A plastic cradle holding a 120 g action camera needs a firm seat above the nose of a small quadcopter; 300 seats are wanted a year. Measured from the midpoint between the two front screws, four M3 screws stand at 15.25 mm to each side, 0 and 30.5 mm aft, on spacers 7 mm across that lift the seat 3 mm off the deck. The cradle is 38 mm wide, stands from 1 to 33.5 mm aft, and is drawn down by two ties 3.6 mm wide that pass under the seat and up its sides at 6.7 and 24.3 mm aft; a 10 g knock puts 12 N on the camera, 32 mm above the seat. Below the seat, midway between the front screws, a flight camera looks forward and up past the front edge.

Four screws on a 30.5 mm square and two ties from side to side suggest a flat frame with two strong rails. It is routed from 2 mm 7075-T6.

Ears of 3.4 mm radius round the screws make the plate 37.3 mm wide. It stays just inside the cradle's edges, so the ties draw down on the cradle.

A window of 23 x 24 mm takes out 3 g and leaves rails 7.15 mm wide under the cradle's sides. A 12 N knock at 32 mm is shared by ties 17.6 mm apart, so about 11 N reaches each rail at a tie. That bends the rail to 12 MPa at most, very little for this sheet. The strips that close the frame are 3 mm wide in front and 3.4 mm behind. The front edge is hollowed between the ears to open the flight camera's view.

CAD program (build123d, mm):

```python
"""Cradle plate. x points left and y aft; the midpoint between the two front screws lies at x = 0, y = -73.5, and the underside at z = 0."""

import math
from build123d import *

M3_CLEAR = 3.2
PLATE_T = 2
SQUARE = 30.5  # between the plate's screws, across and fore and aft
POST_X = SQUARE / 2
NOSE_Y = -73.5
SHELF_EAR_R = 3.4
NOTCH_R = 3
POCKET_W = 23
POCKET_R = 3.5
SHELF_WINDOWS = [(-67, -43)]


def polar(radius, angle, about=(0, 0)):
    return about[0] + radius * math.cos(math.radians(angle)), about[1] + radius * math.sin(math.radians(angle))


def both_sides(*points):
    return [(side * x, y) for x, y in points for side in (-1, 1)]


def belt(wheels):
    """Straights and arcs round a row of wheels (x, y, r), anticlockwise; a negative r is a hollow corner."""
    runs = []
    for (x0, y0, r0), (x1, y1, r1) in zip(wheels, wheels[1:] + wheels[:1]):
        way = math.degrees(math.atan2(y1 - y0, x1 - x0) - math.asin((r1 - r0) / math.hypot(x1 - x0, y1 - y0)))
        runs.append((polar(r0, way - 90, (x0, y0)), polar(r1, way - 90, (x1, y1)), way))
    edges = []
    for (start, end, way), after in zip(runs, runs[1:] + runs[:1]):
        edges.append(Edge.make_line(start, end))
        if math.dist(end, after[0]) > 1e-6:
            edges.append(Edge.make_tangent_arc(end, polar(1, way), after[0]))
    return Wire(edges)


def symmetric(wheels):
    """The face inside a belt whose left half is given from nose to tail."""
    return Face(belt(wheels + [(-x, y, r) for x, y, r in reversed(wheels) if x]))


NOSE_POSTS = both_sides((POST_X, NOSE_Y))
SHELF_REARS = both_sides((POST_X, NOSE_Y + SQUARE))


def plate_pockets(spans):
    with BuildSketch() as pockets:
        for start, end in spans:
            with Locations((0, (start + end) / 2)):
                RectangleRounded(POCKET_W, end - start, POCKET_R)
    return pockets.sketch


with BuildPart() as plate:
    with BuildSketch():
        add(symmetric([(POST_X - SHELF_EAR_R - NOTCH_R, NOSE_Y + 0.5, -NOTCH_R), (POST_X, NOSE_Y, SHELF_EAR_R), (POST_X, NOSE_Y + SQUARE, SHELF_EAR_R)]))
        with Locations(*NOSE_POSTS, *SHELF_REARS):
            Circle(M3_CLEAR / 2, mode=Mode.SUBTRACT)
    extrude(amount=PLATE_T)
    extrude(plate_pockets(SHELF_WINDOWS), amount=PLATE_T, mode=Mode.SUBTRACT)

result = plate.part
```
